This nut slides along a T-slot in 6105-T5 aluminium framing and takes the screw that clamps a bracket to the profile. Measured from the underside of the slot's lips, the cavity is 4.8 mm deep and 14.4 mm wide, with lower walls that slope in to a width of 7.3 mm or more at 4.2 mm below the lips. The mouth between the lips is 6.5 mm wide. A No. 10-32 UNF-2A screw comes through it and ends 4.05 mm below the lips, with its last 1.1 mm pointed. The screw pulls with up to 5.6 kN at a tightening torque of 5.4 N·m, and no tool can reach the nut to hold it. The screw's axis may be only 7.1 mm from the profile's cut end, past which nothing may protrude. Use is dry and indoors, the colour dark, and 500,000 are needed a year.

Bending between the lips sets the section. At 4.2 mm thick and 12.7 mm long, the steel beside the hole sees about 315 MPa, which S355 holds with little to spare. The 11 mm width puts 1.75 mm of flat under each lip, and two 2 mm bevels at 45° keep clear of the sloping walls: they narrow the underside to 7 mm, which leaves at least 0.15 mm a side there with the nut centred. Their fit needs a trial in a real profile.

The 16.7 mm diagonal can't turn in a 14.4 mm cavity, so the nut holds itself. It jams up to 19° askew, and with a central hole a corner would then reach 7.7 mm from the screw. The hole therefore sits 5.2 mm from one end, which brings that corner to 6.7 mm when the short end faces the cut.

Blanks are cropped from bright flat bar, which suits a constant section, and the bevels are milled. The hole is drilled and tapped from the clamping face, with a 5.2 mm countersink so that no burr stands on the clamping face. Tumbling rounds the cropped ends, and black zinc gives the colour.

The model, in build123d:

```python
"""T-nut. Z runs up from its underside; the clamping face, at Z = NUT_H, meets the underside of the slot's lips."""

from build123d import *

INCH = 25.4
THREAD_D = 0.19 * INCH
NUT_L = INCH / 2
NUT_W = 11
NUT_H = 4.2
BEVEL = 2  # at 45 degrees, clears the slot's sloping walls
CORNER_R = 0.5  # long edges
END_R = 0.15  # tumbled edges of the cropped ends
HOLE_FROM_END = 5.2  # the hole is set toward one end
SINK_D = 5.2  # on the clamping face only; the thread runs out on the underside
HOLE_Y = NUT_L / 2 - HOLE_FROM_END

with BuildPart() as nut:
    with BuildSketch(Plane.XZ) as section:
        Rectangle(NUT_W, NUT_H, align=(Align.CENTER, Align.MIN))
        chamfer(section.vertices().group_by(Axis.Y)[0], BEVEL)
        fillet(section.vertices(), CORNER_R)
    extrude(amount=NUT_L / 2, both=True)
    fillet(nut.faces().filter_by(Axis.Y).edges(), END_R)
    with Locations((0, HOLE_Y, NUT_H)):
        CounterSinkHole(THREAD_D / 2, SINK_D / 2, counter_sink_angle=90)

result = nut.part
```
